- Top plate of the joint between a patient hoist's boom and its two lifting tubes. A matching plate lies under the joint.
- Datum: midway between the tubes, at their tops; x away from the patient, y rearward.
- Tubes: 55 mm, at y -80 and 80. A 9 mm cable bundle comes up the rear one, in a grommet for a 25 mm hole.
- Boom: steel box, 70 wide and 110 high, top level with the tubes. Its middle line runs from the hook at (-445, -790) to (-57, -118).
- Root plate: steel, 110 high, x -57 to -45, y -200 to 135. The boom ends on it.
- Clamps grip the tubes, out to x 45 and y ±135.
- Load: 1500 N at the hook. The patient's weight must not hang on the clamps' friction alone.
- 20 a year.

With the patient 907 mm from the tubes, the joint sees 1360 N m. This plate and the lower one act as its flanges, 118 mm apart between their middles, so each carries 1360 / 0.118 = 11.5 kN. I make it of 8 mm S235, which welds to boom and root plate. At its narrowest, 54 mm across the boom, that is 27 MPa.

The plate tapers from the root plate's whole length down to the boom, 170 mm before the boom's end. There it is 8 mm narrower than the boom on each side, which leaves a ledge for the fillet welds. A 28 mm hole over the boom gives a further weld round its rim.

Behind the root plate it goes on as a tongue, 90 x 270 mm, that lies on the tube tops. The weight passes straight down into the tubes, and the clamps only have to keep the joint upright. A 25 mm hole over the rear tube takes the cable's grommet.

The model, in CadQuery:

```python
"""Upper boom gusset. The brief's datum, midway between the tubes at their tops, lies at (65, 170, 0) here; the axes point the same ways."""

import math
import cadquery as cq


def grid(us, vs):
    return [(u, v) for u in us for v in vs]


def both(offset, middle=0):
    return (middle - offset, middle + offset)


def polar(radius, angle):
    return (radius * math.cos(math.radians(angle)), radius * math.sin(math.radians(angle)))


TOWER_X = 380
HOIST_AT = (65, 170)
HOIST_TUBES = grid([HOIST_AT[0]], both(80, HOIST_AT[1]))
GROMMET_HOLE = 25
HIP_AT = (566, -620, 1220)
BOOM_W = 70
BOOM_ANGLE = 60
ROOT_PLATE_X, ROOT_PLATE_Y, BOOM_GUSSET_T = (8, 20), (-30, 305), 8
JAW_T = 44
JAW_L = 270


def moved(points, by):
    return [(u + by[0], v + by[1]) for u, v in points]


def turned(points, angle, by=(0, 0)):
    c, s = polar(1, angle)
    return moved([(u * c - v * s, u * s + v * c) for u, v in points], by)


BOOM_L = (TOWER_X + ROOT_PLATE_X[0]) / math.cos(math.radians(BOOM_ANGLE))
SWIVEL_IN_TOWER = (-TOWER_X, HIP_AT[1])


def make_lower_boom_gusset():
    near, far = turned(grid([BOOM_L - 170], both(BOOM_W / 2 - 8)), BOOM_ANGLE, SWIVEL_IN_TOWER)
    return (
        cq.Workplane("XY")
        .polyline([far, near, *grid(ROOT_PLATE_X[1:], ROOT_PLATE_Y), (ROOT_PLATE_X[0] - 8, ROOT_PLATE_Y[1])])
        .close()
        .extrude(BOOM_GUSSET_T)
    )


BOOM_WELD_AT, BOOM_WELD_D = moved([polar(BOOM_L - 50, BOOM_ANGLE)], SWIVEL_IN_TOWER)[0], 28

jaw_plate = (
    cq.Workplane("XY")
    .box(HOIST_AT[0] + 1 + JAW_T - ROOT_PLATE_X[1], JAW_L, BOOM_GUSSET_T, centered=False)
    .translate((ROOT_PLATE_X[1], HOIST_AT[1] - JAW_L / 2, 0))
)  # rests on the tubes

result = (
    make_lower_boom_gusset()
    .union(jaw_plate)
    .pushPoints(HOIST_TUBES[1:])
    .circle(GROMMET_HOLE / 2)
    .extrude(BOOM_GUSSET_T, combine="cut")
    .pushPoints([BOOM_WELD_AT])
    .circle(BOOM_WELD_D / 2)  # welded to the boom round this hole too
    .extrude(BOOM_GUSSET_T, combine="cut")
)
```
